A drone's wheel axles hang from two carbon rails of 24 mm, and each corner grips its rail at two places, from above and from below; one shape should serve both sides, 960 pieces a year. Measured from the rail's axis, a flat plate lies 25 mm below, M4 screws pass on both sides at 34 mm inboard and 16 mm outboard, and an M3 screw 6 mm inboard must be able to fix the piece to the plate or, from above, reach into the rail to locate it. A hard landing puts 550 N on a wheel 77 mm outboard of the rail, outdoors and in dirt.

With 960 a year, one half that works either way up saves a second program and a second stock item. Its back is 25 mm from the rail's axis, so it seats on the plate below the rail and gives the screws a flat face above it.

If the axle passed on the whole landing moment, that would be 550 × 0.077 = 42 N m a corner. Two clamps share it, and over the 50 mm between the screws each M4 sees some 425 N, which is little. So 8 mm of 6061 plate is enough, profiled, faced to thickness, and drilled and tapped on edge.

Each half stops 0.3 mm short of the middle, so the screws first close on the tube and not on metal. But they pull at 34 and 16 mm from its axis, so under equal pull the upper half tips, by 0.9 degrees, until the inboard ends meet, 39 mm from the axis. The tube then gets (5 + 55) / 39 = 1.5 times one screw's pull instead of twice; it is still gripped, nearly all by the outboard screw. Two round windows, 16 and 8 mm, take out material between bore and screws. The M3 hole runs from the back into the bore.

The part in CadQuery (millimetres):

```python
"""Rail clamp, drawn as the upper half. x runs outboard from midway between the M4 screws; the rail's axis lies at x = 9, z = 0."""

import cadquery as cq

CLEAR = {3: 3.4, 4: 4.5, 5: 5.5, 6: 6.6}  # ISO 273 medium
SPLIT = 0.3  # each half of a clamp stops this short of the middle
LEG_D = 24
RAIL_X = 290
RAIL_Z = 188
CLAMP_DOWEL_X = 3  # a third screw enters the rail, and sets the axle's place on it
CORNER_X, CLAMP_PITCH, CLAMP_L, CLAMP_T = 281, 50, 60, 8
PLATE_Z, PLATE_T = 160, 3
RAIL_CLAMP_H = RAIL_Z - PLATE_Z - PLATE_T

bore = LEG_D
offset = RAIL_X - CORNER_X
height = RAIL_CLAMP_H
screw_hole = CLEAR[4]
windows = [(-12, 13.5, 16), (15, 18.5, 8)]
taps = [CLAMP_DOWEL_X]

half = (
    cq.Workplane("XY", origin=(0, 0, SPLIT))
    .box(CLAMP_L, CLAMP_T, height - SPLIT, centered=(True, True, False))
    .cut(cq.Workplane("XZ").center(offset, 0).circle(bore / 2).extrude(CLAMP_T, both=True))
)
for x, z, d in windows:
    half = half.cut(cq.Workplane("XZ").center(x, z).circle(d / 2).extrude(CLAMP_T, both=True))

half = (
    half.faces(">Z")
    .workplane(origin=(0, 0, height))
    .pushPoints([(-CLAMP_PITCH / 2, 0), (CLAMP_PITCH / 2, 0)])
    .hole(screw_hole)
    .faces(">Z")
    .workplane(origin=(0, 0, height))
    .pushPoints([(x, 0) for x in taps])
    .hole(3)
)

result = half
```
